- Holds the fixed end of a hanging cable loop inside a robot's round body.
- Datum: middle of a vertical strut's front face; x runs sideways toward the loop, y toward the robot's axis, which is at y = 119 mm.
- Strut: 48 mm wide, with a 22 mm groove in the middle and M4 threads at x = ±17.
- Cable bundle: 13 mm across, upright, at x = 56, y = 23. An acetal cap, 34 mm wide and 16 mm high, closes on it from the front with two M4 screws 24 mm apart.
- The body's cover has an inside radius of 135 mm.
- A carriage passes vertically. Its circuit board is at y = 33 for x below 37, with plugs on the side toward the strut. Its own cable clamp comes to y = 10 between x = -39 and -73.
- Load: the loop, estimated under 0.2 kg, swaying at 250 mm/s of lift.
- 300 yearly; cleanroom air.

With about 2 N to carry, room decides the shape. The bracket has to reach sideways from the strut to the cable without entering the carriage's path. So it is a flat arm, 12 mm thick, that thickens only at the clamp. In front of the arm, 21 mm remain to the carriage's board for its plugs. The screw heads are sunk 4.4 mm deep for the same reason. The arm ends with the strut at x = -24, which is 15 mm short of the passing clamp.

At the clamp the face comes forward to y = 22, 1 mm short of the middle of the cable, and has the rear 5.5 mm of the 13 mm bore. Flares of 1 mm keep its ends from cutting into the bundle. Bore and bundle are both 13 mm, so with the face at y = 23, on the bore's axis, the cap would meet it without squeezing the cables, and the loop could slip down. The 1 mm gives the cap a gap to close, and it grips.

A square rear corner at x = 73 would lie 139.6 mm from the robot's axis, beyond the cover's 135. I bevel it, and 3 mm remain.

All outlines lie in one plane, so it is milled from 6061 flat bar, 16 mm high like the cap. A bent sheet would need a separate half for the clamp.

CAD program (CadQuery, mm):

```python
"""Loop bracket. Holds the loop's fixed end off the rear strut.

The origin is on the robot's axis, at half the bracket's height. x and y run opposite to the brief's:
the strut's front face is at y = 119, and the cable at x = -56, y = 96.
"""

import cadquery as cq

PITCH = {3: 0.5, 4: 0.7, 5: 0.8, 6: 1.0, 8: 1.25, 30: 1.5}  # metric threads, coarse up to M8
CLEAR = {3: 3.4, 4: 4.5, 5: 5.5, 6: 6.6}
COUNTERBORE = {3: (6, 3.2), 4: (8, 4.4), 5: (10, 5.2), 6: (11, 6.5)}  # diameter, depth


def pair_of(x, y):
    return [(-x, y), (x, y)]


def across(width, middle=0):
    return middle - width / 2, middle + width / 2


STRUT_W = 48
STRUT_Y = 119
STRUT_BOLTS = pair_of(17, 126)
LOOP_X, LOOP_Y, LOOP_D, LOOP_FLARE = 56, 96, 13, 1
LOOP_CLAMP_W = 34
LOOP_CLAMP_H = 16
LOOP_PITCH = 24
LOOP_GAP = 1  # from the bore's axis back to the face, for the cap to close on the cable
LOOP_BRACKET_T = 12


def front_at(y):
    """A workplane at y that looks to the front."""
    return cq.Workplane("XZ", origin=(0, y, 0))


def tap(body, plane, points, m, depth):
    """A blind thread, with its core hole three pitches deeper."""
    body = body.copyWorkplane(plane).pushPoints(points).hole(m, depth)
    return body.copyWorkplane(plane).pushPoints(points).hole(m - PITCH[m], depth + 3 * PITCH[m])


def counterbore(body, plane, points, m, depth):
    return body.copyWorkplane(plane).pushPoints(points).cboreHole(CLEAR[m], *COUNTERBORE[m], depth)


left, right = across(LOOP_CLAMP_W, -LOOP_X)
back = STRUT_Y - LOOP_BRACKET_T
bracket = (
    cq.Workplane("XY")
    .polyline([
        (left, LOOP_Y),
        (right, LOOP_Y),
        (right + 10, back),
        (STRUT_W / 2, back),
        (STRUT_W / 2, STRUT_Y),
        (left + 16, STRUT_Y),
        (left, LOOP_Y + 14),
    ])
    .close()
    .extrude(LOOP_CLAMP_H / 2, both=True)
    .edges("|Z")
    .edges(cq.selectors.NearestToPointSelector((right + 10, back, 0)))
    .fillet(6)
)
bracket = (
    bracket.copyWorkplane(cq.Workplane("XY", origin=(0, 0, LOOP_CLAMP_H / 2)))
    .pushPoints([(-LOOP_X, LOOP_Y)])
    .hole(LOOP_D, LOOP_CLAMP_H)
)
bracket = (
    bracket.edges("%CIRCLE")
    .filter(lambda e: abs(2 * e.radius() - LOOP_D) < 0.01)
    .chamfer(LOOP_FLARE)
)
# The clamp's face goes back behind the bore's axis
bracket = bracket.cut(
    cq.Workplane("XY", origin=(-LOOP_X, LOOP_Y, 0))
    .box(2 * LOOP_CLAMP_W, 2 * LOOP_GAP, 2 * LOOP_CLAMP_H)
)
bracket = tap(bracket, front_at(LOOP_Y + LOOP_GAP), [(x, 0) for x in across(LOOP_PITCH, -LOOP_X)], 4, 9.5)
bracket = counterbore(bracket, front_at(back), [(x, 0) for x, _ in STRUT_BOLTS], 4, STRUT_Y - back)

result = bracket
```
